The part holds the stator and both bearings of a drone's outrunner motor on its mounting plate.

Datum: the plate's top face and the motor axis, heights toward the propeller.

- **Plate:** 10 mm thick, with a 44 mm centre bore. M5 screws come from behind at radius 28.5, at 45° and every 90°. It has 7 mm air holes at radius 27.5, at 90°, 180° and 270°.
- **Bearings:** 35 × 10 mm, at heights 2 to 12 and 32 to 42. A 22 mm sleeve turns between them.
- **Stator:** bore 68 mm, heights 12 to 38, with half of a 3 × 10 mm key at its upper end, at 0°. Its windings hang 5 mm lower, from radius 41 outward.
- **Rotor cap:** turns at height 45.

Torque peaks at 36 N m; thrust is 560 N along the axis. The motor runs hot, and half of them hang upside down in the rain. 400 a year.

Bearings and stator must share one axis to keep the air gap even, so this is a turned part, in 6061, which also leads heat away.

A 43.96 mm pilot, 4 mm long, centres it in the plate. The flange is 76 mm across, 3 mm inside the windings, and 12 mm high to set the stator's height. The 67.92 mm seat leaves a film for adhesive. At 36 N m the bond sees 1,060 N over 5,500 mm², or 0.2 MPa, and half a 3 mm hole takes the key as a backup.

Both bearings sit against a middle shoulder with a 31 mm bore, which clears the sleeve. Their seats are 34.98 mm. Aluminium grows more than steel, so about 50 K of warming takes away this 0.02 mm press; the outer rings therefore go in with retaining compound, which holds them when the carrier is hot.

Four M5 threads, 14 mm long, take the screws. Three 10 mm vents continue the plate's air holes. When the motor hangs, water would stand on the bearing's seal, so a 6 mm notch through the pilot leads it into one vent.

The model, in FreeCAD:

```python
"""Stator carrier. The plate's top face is at z = 44, and z runs along the motor axis toward the propeller."""

import math
import FreeCAD as App
import Part
from FreeCAD import Vector

CLEAR = {3: 3.4, 4: 4.5, 5: 5.5, 6: 6.6, 8: 9}
LEAD_IN = 0.5
PILOT_PLAY = 0.04
GLUE_PLAY = 0.08
MOUNT_Z = 34
MOUNT_T = 10
MOUNT_TOP = MOUNT_Z + MOUNT_T
PILOT_D = 44
PILOT_L = 4
CARRIER_SCREW_R = 28.5
CARRIER_D, STATOR_BORE, STATOR_Z, STATOR_L, CARRIER_TOP = 76, 68, 56, 26, 86
CARRIER_VENT_D, CARRIER_VENT_R, CARRIER_THREAD, KEY_D, KEY_R, KEY_L = 10, 27.5, 14, 3, 34, 10
CARRIER_DRAIN_W = 6
BEARING_D = 35
BEARING_W = 10
BEARING_ZS = (46, 76)
BEARING_PRESS = 0.02
SHOULDER_D = 31


def polar(r, angle):
    return (r * math.cos(math.radians(angle)), r * math.sin(math.radians(angle)))


CARRIER_SCREWS = [polar(CARRIER_SCREW_R, 45 + 90 * k) for k in range(4)]
CARRIER_VENTS = [polar(CARRIER_VENT_R, 90 * k) for k in range(1, 4)]


def holes(shape, top, spots, d, depth):
    return shape.cut([Part.makeCylinder(d / 2, depth, Vector(x, y, top - depth)) for x, y in spots])


def lathe(points):
    """Revolves a section (radius, z) about z."""
    section = Part.makePolygon([Vector(r, 0, z) for r, z in [*points, points[0]]])
    return Part.Face(section).revolve(Vector(0, 0, 0), Vector(0, 0, 1), 360)


def carrier_drain(z, height):
    """A notch through the pilot into a vent: in a hanging motor it keeps rain from standing on the bearing's seal."""
    length = 2 * (CARRIER_VENT_R - PILOT_D / 2)
    return Part.makeBox(length, CARRIER_DRAIN_W, height, Vector(-CARRIER_VENT_R, -CARRIER_DRAIN_W / 2, z))


c, pilot, seat, bore = LEAD_IN, (PILOT_D - PILOT_PLAY) / 2, (STATOR_BORE - GLUE_PLAY) / 2, (BEARING_D - BEARING_PRESS) / 2
foot, lower = MOUNT_TOP - PILOT_L, BEARING_ZS[0] + BEARING_W
carrier = lathe([(bore + c, foot), (pilot - c, foot), (pilot, foot + c), (pilot, MOUNT_TOP), (CARRIER_D / 2, MOUNT_TOP), (CARRIER_D / 2, STATOR_Z),
                 (seat, STATOR_Z), (seat, CARRIER_TOP - c), (seat - c, CARRIER_TOP), (bore + c, CARRIER_TOP), (bore, CARRIER_TOP - c),
                 (bore, BEARING_ZS[1]), (SHOULDER_D / 2, BEARING_ZS[1]), (SHOULDER_D / 2, lower), (bore, lower), (bore, foot + c)])
carrier = holes(carrier, CARRIER_TOP, CARRIER_VENTS, CARRIER_VENT_D, CARRIER_TOP - MOUNT_TOP)
carrier = holes(carrier, CARRIER_TOP, CARRIER_SCREWS, CLEAR[6], CARRIER_TOP - MOUNT_TOP - CARRIER_THREAD)
carrier = holes(carrier, CARRIER_TOP, CARRIER_SCREWS, 5, CARRIER_TOP - MOUNT_TOP)
carrier = holes(carrier, CARRIER_TOP, [(KEY_R, 0)], KEY_D, CARRIER_TOP - STATOR_Z - STATOR_L + KEY_L)
carrier = carrier.cut(carrier_drain(foot, BEARING_ZS[0] - foot))

result = carrier.removeSplitter()
Part.show(result)
```
